Under a floor robot, this plate closes the front of the right wheel well and carries the pivot of the wheel's trailing arm. Coordinates start on the floor at the robot's centre, with x to its left and y to the rear.

The arm's pivot tube runs from x = -104.2 to -73.8 at y = -27, z = 19, on a 3 mm pin 45 long. The arm must stop after falling 20 degrees, when the underside of its ear is at y = -12.9, z = 14.7, from x = -109 to -96. It presses there with about 10 N. The wheel pushes lengthways with up to 7.5 N. The tyre, from x = -95 to -79, comes forward to y = -8.

Chassis posts stand at (-56.5, -39.8), (-114.7, -24.7) and (-63, -0.5). A neighbour's 2.6 mm screw passes at (-58.7, -28.5). The plate may not hang below the belly at z = 9. Yearly need: 20,000.

One moulding can be cover, pivot bracket and stop together. I make it in ABS, 2.6 mm thick, with its outer face flush with the belly. Two lugs, 3 mm thick, stand 0.3 mm clear of the ends of the arm's tube. Their 2.95 mm holes grip the 3 mm pin while the tube turns on it. These holes lie across the mould's opening, so two side cores form them.

The arm's ear lands on a rib 3.1 mm high and 2.2 mm thick. Over 6 mm of length, 10 N is less than 1 MPa of compression in the rib. The ear is round, with a radius of 3 mm, so it touches along a line: with E = 2300 MPa for both parts the pressure peaks at about 15 MPa, still well under the 40 MPa or so at which ABS yields. The rear edge steps forward to y = -11.2 ahead of the wheel, more than 3 mm clear of the tyre.

Three countersunk screws hold the plate at the posts, two of them in round ears outside the main outline. A plain hole lets the neighbour's screw through. The outer front corner is ramped and the front edge has a facet.

CAD program (FreeCAD, mm):

```python
"""Right wheel plate."""

from math import cos, radians, sin, tan

import FreeCAD as App
import Part
from FreeCAD import Vector

RIB_DRAFT = 0.6
SIDES = (1, -1)  # left, right
CLEAR_26 = 2.9
BELLY = 9
SCRAPER_SCREWS = [(0, -7.5), *((s * x, y) for x, y in ((31.3, -7.5), (58.7, -28.5)) for s in SIDES)]
AXLE_Y = 20
TYRE_D = 56
AXLE_Z = TYRE_D / 2
CASE_X = 95.8
CASE_TILT = 18
EAR_R, EAR_AT, EAR_OUT = 3, (2, 30), 15.4
PIVOT_Y, PIVOT_Z, PIVOT_FROM, PIVOT_TO, DROP = -27, 19, 73.8, 104.2, 20  # trailing arm
PLATE_PLAN = [(51.5, -44.8, 3), (113, -44.8, 1.5), (113, -11.2), (76.4, -11.2), (76.4, -4), (51.5, -4, 3)]
PLATE_SCREWS, PLATE_T, PLATE_EAR = [(56.5, -39.8), (114.7, -24.7), (63, -0.5)], 2.6, 8.2


def outline(points):
    """A face through corners (x, y) or (x, y, radius)."""
    p, arcs = [Vector(q[0], q[1], 0) for q in points], []
    for k, corner in enumerate(points):
        here = p[k]
        if len(corner) < 3:
            arcs.append((here, here, here))
            continue
        r = corner[2]
        a, b = (here - p[k - 1]).normalize(), (p[(k + 1) % len(p)] - here).normalize()
        turn = a.getAngle(b)
        reach = r * tan(turn / 2)
        arcs.append((here - a * reach, here + (b - a).normalize() * (r * (1 / cos(turn / 2) - 1)), here + b * reach))
    edges = []
    for arc, following in zip(arcs, arcs[1:] + arcs[:1]):
        if (arc[2] - arc[0]).Length > 1e-6:
            edges.append(Part.Arc(*arc).toShape())
        if (following[0] - arc[2]).Length > 1e-6:
            edges.append(Part.makeLine(arc[2], following[0]))
    return Part.Face(Part.Wire(edges))


def prism(w, l, x, y, z0, z1, draft=RIB_DRAFT):
    """A drafted block: full size at z0, narrower toward z1 (wider, if the draft is negative)."""
    wires = []
    for z, inset in ((z0, 0), (z1, abs(z1 - z0) * tan(radians(draft)))):
        i, j = w / 2 - inset, l / 2 - inset
        wires.append(Part.makePolygon([
            Vector(x - i, y - j, z),
            Vector(x + i, y - j, z),
            Vector(x + i, y + j, z),
            Vector(x - i, y + j, z),
            Vector(x - i, y - j, z),
        ]))
    return Part.makeLoft(wires, True, True)


def rod(at, d, z0, z1):
    return Part.makeCylinder(d / 2, z1 - z0, Vector(at[0], at[1], z0))


def across(points, x0, x1):
    """A side profile (y, z) drawn straight from x0 to x1."""
    solid = outline(points).extrude(Vector(0, 0, x1 - x0))
    turn = App.Rotation(Vector(1, 1, 1), 120)  # x to y, y to z, z to x
    return solid.transformed(App.Placement(Vector(x0, 0, 0), turn).toMatrix())


def countersink(at, z, d):
    """Room for a countersunk screw of size d whose head lies at z."""
    head = 1.9 * d + 0.1
    points = [(0, -1), (head / 2, -1), (head / 2, 0.1), (d / 2 + 0.15, 0.45 * d), (d / 2 + 0.15, 3.2), (0, 3.2), (0, -1)]
    section = Part.Face(Part.makePolygon([Vector(r, 0, h) for r, h in points]))
    hole = section.revolve(Vector(0, 0, 0), Vector(0, 0, 1), 360)
    return hole.translated(Vector(at[0], at[1], z))


# ear of the left arm on its lower stop; the plate is drawn for the left and mirrored
tilt = radians(CASE_TILT)
ear = Vector(CASE_X, AXLE_Y, AXLE_Z) + Vector(0, -cos(tilt), sin(tilt)) * EAR_AT[1] + Vector(0, -sin(tilt), -cos(tilt)) * EAR_OUT
DROPPED = App.Placement(Vector(0, 0, 0), App.Rotation(Vector(1, 0, 0), -DROP), Vector(0, PIVOT_Y, PIVOT_Z))
DROPPED_EAR = DROPPED.multVec(ear)


def plate_blank(z0, z1):
    ears = [rod(p, PLATE_EAR, z0, z1) for p in PLATE_SCREWS[1:]]
    blank = outline(PLATE_PLAN).extrude(Vector(0, 0, z1 - z0)).translated(Vector(0, 0, z0))
    return blank.multiFuse(ears).removeSplitter()


def make_left_wheel_plate():
    top = BELLY + PLATE_T
    plate = plate_blank(BELLY, top)
    for x in (PIVOT_FROM - 1.8, PIVOT_TO + 1.8):  # lugs for the pivot pin, which the well's walls shut in
        lug = across([(PIVOT_Y - 6, top), (PIVOT_Y + 6, top), (PIVOT_Y + 3.3, PIVOT_Z + 3.8, 3), (PIVOT_Y - 3.3, PIVOT_Z + 3.8, 3)], x - 2, x + 2)
        plate = plate.fuse(lug.common(prism(3, 20, x, PIVOT_Y, top, 30)))
    stop = prism(6, 2.2, CASE_X + 5, DROPPED_EAR.y, DROPPED_EAR.z - EAR_R + 0.02, top, -RIB_DRAFT)  # the arm's lower stop
    plate = plate.fuse(stop).removeSplitter()

    ramp = Part.makeBox(30, 45, 5, Vector(0, -45, -5))  # ramp at the front corner
    slope = App.Rotation(Vector(0, 0, 1), -47.6) * App.Rotation(Vector(0, 1, 0), -6.3)
    plate = plate.cut(ramp.transformed(App.Placement(Vector(113, -24, BELLY), slope).toMatrix()))
    front = PLATE_PLAN[0][1]
    plate = plate.cut(across([(front - 1, BELLY - 1), (front + 5, BELLY - 1), (front - 1, BELLY + 2)], 73, 120))  # and a facet along the front edge

    for p in PLATE_SCREWS:
        plate = plate.cut(countersink(p, BELLY, 2.6))
    plate = plate.cut(rod(SCRAPER_SCREWS[3], CLEAR_26, 5, 15))
    plate = plate.cut(Part.makeCylinder(2.95 / 2, 112 - 60, Vector(60, PIVOT_Y, PIVOT_Z), Vector(1, 0, 0)))
    return plate.removeSplitter()


result = make_left_wheel_plate().mirror(Vector(0, 0, 0), Vector(1, 0, 0))
Part.show(result)
```
